We need a pawl for a small hand winch, 20,000 a year. Take its pivot as datum, x to the right and y up.

It swings on a fixed 5.3 mm pin with a 3.4 mm long seat between two shoulders. The ratchet wheel's axis is at (23, -17). The wheel has 14 teeth with radial stopping faces, 32 mm over the tips, 27 mm at the root and 2.5 mm thick. It tries to turn anticlockwise with up to 4.1 N·m, and the pawl must stop the tooth that stands straight above the wheel's axis. Clockwise the teeth must click past underneath.

A light spring presses down on the pawl's back at x = 14, and expects that back 4.5 mm above the pivot's centre. A round guard, 46 mm across and centred on (40, 22), must not be touched, even with the pawl lifted 9 degrees. Greased, and it clicks 14 times a crank turn.

The outline is flat and constant through the thickness, ideal for pressing and sintering; hardening and oil look after the clicking edge. At 3 mm thick it has 0.4 mm of play on its seat and covers the whole 2.5 mm tooth.

The toe is an upright face at x = 23, right above the wheel's axis, and reaches down to y = -3.3, which is 0.2 mm off the tooth's root. The tooth therefore pushes below the pivot's centre, and its force swings the toe further in rather than out. The load itself keeps the pawl engaged, and the spring only has to return it.

At 4.1 N·m the tooth pushes with about 275 N. The arm is 5 mm deep at its neck, where that gives about 110 MPa, or about 150 MPa if only the tip of the toe bears.

The underside is hollowed to let the next tooth pass. The back runs level at 4.5 mm for the spring, then slopes down towards the toe. The eye is 9 mm across with a 5.5 mm bore.

The model, in CadQuery:

```python
"""Pawl."""

import cadquery as cq

PIN_HOLE = 5.5
RATCHET_ROOT = 27
PAWL_AT = (-23, 17)
PAWL_R = 4.5
PAWL_T = 3

# Pivots above the tooth's tangent, so that the load draws it in
reach, toe = -PAWL_AT[0], RATCHET_ROOT / 2 + 0.2 - PAWL_AT[1]
pawl = (
    cq.Workplane("XY")
    .polyline([(0, -PAWL_R), (0.55 * reach, -0.5), (0.7 * reach, -0.5), (reach, toe), (reach, 1), (0.8 * reach, PAWL_R),
               (0, PAWL_R)])
    .close()
    .extrude(PAWL_T)
)
pawl = pawl.edges("|Z").filter(lambda e: e.Center().x > 1 and e.Center().y > toe + 1).fillet(3)
pawl = pawl.edges("|Z").edges(cq.selectors.NearestToPointSelector((reach, toe, PAWL_T / 2))).fillet(0.4)
pawl = pawl.union(cq.Workplane("XY").circle(PAWL_R).extrude(PAWL_T))
pawl = pawl.cut(cq.Workplane("XY").circle(PIN_HOLE / 2).extrude(PAWL_T))

result = pawl
```
